Two of these, 44 mm apart, form each track frame of a robot; 1,200 a year. Coordinates (y rearward, z above ground), mm.

- 12 mm axle ends and spigots: (-250, 55), (293, 55), (-34, 207), (193.5, 134.9), (-150, 112), (-140, 172), (110, 170), (232, 115), (-82.5, 105), (125.5, 105).
- M8 bolts: (9.5, 140), (33.5, 140).
- M5 cover posts: (-200, 86), (-31, 147), (268, 94).
- In the plate's plane, a 28 rocker eye turns at (21.5, 106); its arms swing up to z 86 between y -91 and 134.
- A 20 high tongue slides at 55° through (244, 207), reaching 60 down-slope, and withdraws upward. Spanner room, 40 × 32, is centred 122 down-slope.
- Clear of track lugs at z 28 and 234, and a 76.5 radius sprocket at (-257, 169.5).
- Load: up to 1.7 kN from any axle end. Mud, water.

Everything here lies in one plane, so I laser-cut the plate from 5 mm 6061-T6 and anodise it. One shape serves left and right, inner and outer. At an axle, 1.7 kN on 12 × 5 mm gives 28 MPa, and 5 mm also holds six turns of M5 thread for the cover posts.

- Ten bores of 12.2 mm take the axles and spigots, with about 10 mm of metal round the end axles.
- A 34 mm wide slot leaves 3 mm round the rocker's eye. The lower edge rises to z 92 above its arms.
- The tongue's guide is 20.4 mm high and open at the top edge, so the tensioner pulls out without parting the frame. Its closed end stops the inward travel.
- A 44 × 36 mm window admits the spanner.
- Three more windows save mass between the mounts.

The cover's holes are drilled and tapped in a jig after cutting.

The part in CadQuery (millimetres):

```python
"""Frame plate, drawn flat: X is the brief's y, Y is the brief's z, and Z is the thickness."""

import math
import cadquery as cq

CLEAR = {3: 3.4, 4: 4.5, 5: 5.5, 6: 6.6, 8: 9}  # clearance holes, ISO 273
BAND_T = 6
CLEAT_H = 10
WHEEL_R = 39
WHEEL_PITCH = 181
TOP_RUN = 246
WHEEL_Z = CLEAT_H + BAND_T + WHEEL_R
ROAD = [(-250 + k * WHEEL_PITCH, WHEEL_Z) for k in range(4)]
ROLLER = (-34, TOP_RUN - WHEEL_R)
IDLER = (244, TOP_RUN - WHEEL_R)
PLATE_T = 5
AXLE_HOLE = 12.2
MOUNTS = [(-150, 112), (-140, 172), (110, 170), (232, 115)]
FRAME_LINE = [(-266, 39, 16), (-238, 39, 16), (-195, 72, 40), (-150, 92, 40), (140, 92, 20), (162, 70, 20), (240, 70, 40), (280, 39, 16), (315, 39, 16), (251, 221, 4), (163, 221, 4),
              (163, 190, 4), (-10, 190, 6), (-18, 224, 16), (-50, 224, 16), (-58, 190, 6), (-170, 190, 15), (-170, 125, 20), (-232, 76, 20), (-266, 72, 16)]
FRAME_WINDOWS = [(-88, 148, 64, 46), (72, 135, 50, 44), (156, 156, 36, 36)]
PIVOT = ((ROAD[1][0] + ROAD[2][0]) / 2, 106)
ROCKER_EYE = 14
STOPS = [(PIVOT[0] + s * 104, 105) for s in (-1, 1)]
HANGER_HOLES = [(-12, 34), (12, 34)]
TENSION_ANGLE, TENSION_RANGE = 55, (-12, 16)  # the slide halves the idler's wrap, and changes the loop by -14 to +19
TONGUE_FRONT = 48
GUIDE_H = 20.4
ANCHOR_AT = 88
SPANNER_WINDOW_AT, SPANNER_WINDOW = 122, (44, 36)
COVER_HOLES = [(-200, 86), (-31, 147), (268, 94)]


def outline(points, thickness):
    """A plate with a closed outline through (x, y, corner radius)."""
    body = cq.Workplane("XY").polyline([p[:2] for p in points]).close().extrude(thickness)
    for x, y, radius in points:
        body = body.edges(cq.selectors.NearestToPointSelector((x, y, thickness / 2))).fillet(radius)
    return body


def window(centre, length, height, radius, angle=0):
    """A cutter for a window with rounded corners."""
    return (
        cq.Workplane("XY", origin=(centre[0], centre[1], 0))
        .transformed(rotate=(0, 0, angle))
        .rect(length, height)
        .extrude(PLATE_T)
        .edges("|Z")
        .fillet(radius)
    )


def polar(centre, radius, angle):
    return centre[0] + radius * math.cos(math.radians(angle)), centre[1] + radius * math.sin(math.radians(angle))


ANCHOR = polar(IDLER, -ANCHOR_AT, TENSION_ANGLE)

plate = (
    outline(FRAME_LINE, PLATE_T)
    .faces(">Z")
    .workplane(origin=(0, 0, 0))
    .pushPoints([(PIVOT[0], PIVOT[1] - 10)])
    .slot2D(20 + 2 * ROCKER_EYE + 6, 2 * ROCKER_EYE + 6, 90)
    .cutThruAll()
)
plate = (
    plate.faces(">Z")
    .workplane(origin=(0, 0, 0))
    .pushPoints([ROAD[0], ROAD[3], ROLLER, ANCHOR, *MOUNTS, *STOPS])
    .hole(AXLE_HOLE)
    .pushPoints([(PIVOT[0] + y, PIVOT[1] + z) for y, z in HANGER_HOLES])
    .hole(CLEAR[8])
    .pushPoints(COVER_HOLES)
    .hole(5)  # M5
)
plate = plate.cut(window(polar(IDLER, TENSION_RANGE[0], TENSION_ANGLE), 2 * TONGUE_FRONT, GUIDE_H, 2.5, TENSION_ANGLE))
plate = plate.cut(window(polar(IDLER, -SPANNER_WINDOW_AT, TENSION_ANGLE), *SPANNER_WINDOW, 8, TENSION_ANGLE))
for y, z, length, height in FRAME_WINDOWS:
    plate = plate.cut(window((y, z), length, height, 12))

result = plate
```
